Twelve plastic balls of 5 mm carry the hose's pull in the swivel of a pool cleaner. They need a cage that keeps them apart and in one handful during assembly. Datum: the plane through the balls' centres.

- Balls evenly spaced on a 46.4 mm circle, each free to roll.
- A journal of 38.2 mm diameter inside can centre the cage.
- The raceway faces lie at least 2.0 mm below the datum and 2.2 mm above it. The cage must not rub on them.
- The housing outside has a 57 mm bore.
- Make the cage from two equal halves, to save a tool, and join them for good without loose fasteners.
- It runs in chlorinated, gritty water, with no grease.
- 40,000 halves a year.

Equal halves mean that each carries both pegs and holes. I mould them in PP, which bears chlorine, slides wet and can be heat-staked.

Each half is a flat ring, 1.5 mm thick. A ring of 1.8 mm would leave 0.2 mm to the lower raceway while the cage is centred on the datum, but the pockets would let it sink 0.23 mm before the balls held it up, so it could rub. At 1.5 mm the cage sinks 0.28 mm at most and stays 0.2 mm off. Its bore is 38.8 mm, 0.3 mm clear of the journal; its outside is 54 mm.

The pockets are parts of a sphere of 5.3 mm diameter about the datum plane. They narrow to 4.4 mm at the ring's back, so a 5 mm ball stands out by 1.0 mm but cannot fall through.

Three 2 mm pegs and three holes alternate midway between balls, where there is 6.7 mm of material. When one half is turned over, its pegs meet the other's holes. Their ends are melted into counterbores 0.75 mm deep, which leaves as much of the ring under each head, so the heads lie flush and come no nearer to a raceway than the ring itself.

CAD program (build123d, mm):

```python
"""Cage ring."""

import functools
from build123d import *

BALL_D, BALLS, TRACK_R = 5, 12, 23.2  # thrust bearing
CAGE_R, CAGE_T, PEG_D, PEGS, PEG_HEAD = (19.4, 27), 1.5, 2, 3, (3.6, 0.75)  # thin enough to clear the raceway when the cage sinks on the balls


@functools.cache
def make_cage_ring(staked=True):
    """Half of the ball cage; z = 0 is the plane of the balls' centres. Its pegs pass through the other half and are heat-staked flush. They are drawn with their heads formed; staked=False gives the half as moulded, with straight pegs."""
    (head_d, head_t), phase = PEG_HEAD, 180 / BALLS
    with BuildPart() as cage:
        with BuildSketch():
            Circle(CAGE_R[1])
            Circle(CAGE_R[0], mode=Mode.SUBTRACT)
        extrude(amount=-CAGE_T)
        with PolarLocations(TRACK_R, BALLS):
            Sphere(BALL_D / 2 + 0.15, mode=Mode.SUBTRACT)
        with Locations(Plane(origin=(0, 0, -CAGE_T), x_dir=(1, 0, 0), z_dir=(0, 0, -1))):
            with PolarLocations(TRACK_R, PEGS, phase):
                CounterBoreHole(PEG_D / 2 + 0.1, head_d / 2 + 0.1, head_t, CAGE_T)
        with PolarLocations(TRACK_R, PEGS, phase):
            upright = (Align.CENTER, Align.CENTER, Align.MIN)
            Cylinder(PEG_D / 2, CAGE_T - head_t, align=upright)
            with Locations((0, 0, CAGE_T - head_t)):
                if staked:
                    Cylinder(head_d / 2, head_t, align=upright)
                else:
                    Cylinder(PEG_D / 2, head_t * (head_d / PEG_D) ** 2, align=upright)
    return cage.part


result = make_cage_ring()
```
